A water jug has a clear handle core, welded to its front wall. This part is the dark outer skin of that handle and hides the core's hollow channel. Datum: the jug's front wall at its rim; z upward, out from the wall; mm.
- Core: a C shape from z 0 down to −148, standing 42.5 out, with outer corners of radius 17.5. It is 26.4 wide at the grip and 24.9 at the wall.
- The channel opens outward along the core's top, back and bottom, so the joint has only the core's edges to hold on to.
- The skin must cover the core's top, back and bottom, and hide the joint line from the side.
- A full jug weighs 2.2 kg and is tipped with one hand; no sharp edge may touch the palm.
- The jug's lid ends 0.3 inside the wall's face.
- Wet hands, washing-up water; 60,000 a year.

The strap is a band of ABS, 2.5 mm thick and 30 mm wide, that runs over the core from wall to wall. It is glued on.

- Side lips 1.4 mm thick reach 1 mm over the core's edges. They locate the strap sideways, hide the glue line and give the glue a corner to hold in.
- The lips' inside tapers outward to just over the core's 26.4 mm at the grip, so the strap centres itself as it is pushed on.
- The outer corners have a radius of 20 mm, which keeps the band even round the core's 17.5 mm. The long outer edges are rounded 2.5 mm for the palm.
- The lips' free edges stand about 1.4 mm proud of the core's sides, just where the hand closes round the grip. Left square, they would miss the need for no sharp edge at the palm, so they are rounded 0.5 mm from wall to wall. Only their outer corners are rounded, so the lips keep their full 1 mm over the core.
- It stands 45 mm out from the jug and is 153 mm high.

The shape is open toward the jug, so an injection mould forms it with a straight pull and no slides.

The part in CadQuery (millimetres):

```python
"""Handle strap."""

import cadquery as cq

DRAFT = 0.5  # degrees; the sides, top and bottom close in so far as they run out from the jug
THIN = 2.5
HANDLE_W = 30
HANDLE_OUT = 45
HANDLE_H = 153
HANDLE_R = 20
STRAP_LIP = 1.4
LIP_EDGE_R = 0.5  # the lips' free edges lie under the hand


def handle_pad(width, low, high, out, radius, blend=0):
    """Feature: a block that stands out from the jug's wall, drafted forward, its front edges rounded."""
    block = (
        cq.Workplane("XZ")
        .center(0, (low + high) / 2)
        .rect(width, high - low)
        .extrude(out, taper=DRAFT)
        .faces("<Y")
        .edges("|X")
        .fillet(radius)
    )
    if blend:
        block = block.faces("<X or >X").edges("not >Y").fillet(blend)
    return block


HANDLE_SIDE = (2 * HANDLE_W, 2 * THIN - HANDLE_H, 0, HANDLE_OUT - THIN, HANDLE_R - THIN)
STRAP_ROOM = (2 * HANDLE_W, 2 * THIN + 1 - HANDLE_H, -1, HANDLE_OUT - THIN - 1, HANDLE_R - THIN - 1)

strap = (
    handle_pad(HANDLE_W, THIN - HANDLE_H, THIN, HANDLE_OUT, HANDLE_R, blend=2.5)
    .cut(handle_pad(HANDLE_W - 2 * STRAP_LIP, *HANDLE_SIDE[1:]))
    .cut(handle_pad(*STRAP_ROOM))
    .faces("<X or >X")
    .edges(">>Y[1]")  # the lips' free edges at the grip; the rounding runs on round the corners to the wall
    .fillet(LIP_EDGE_R)
)

result = strap
```
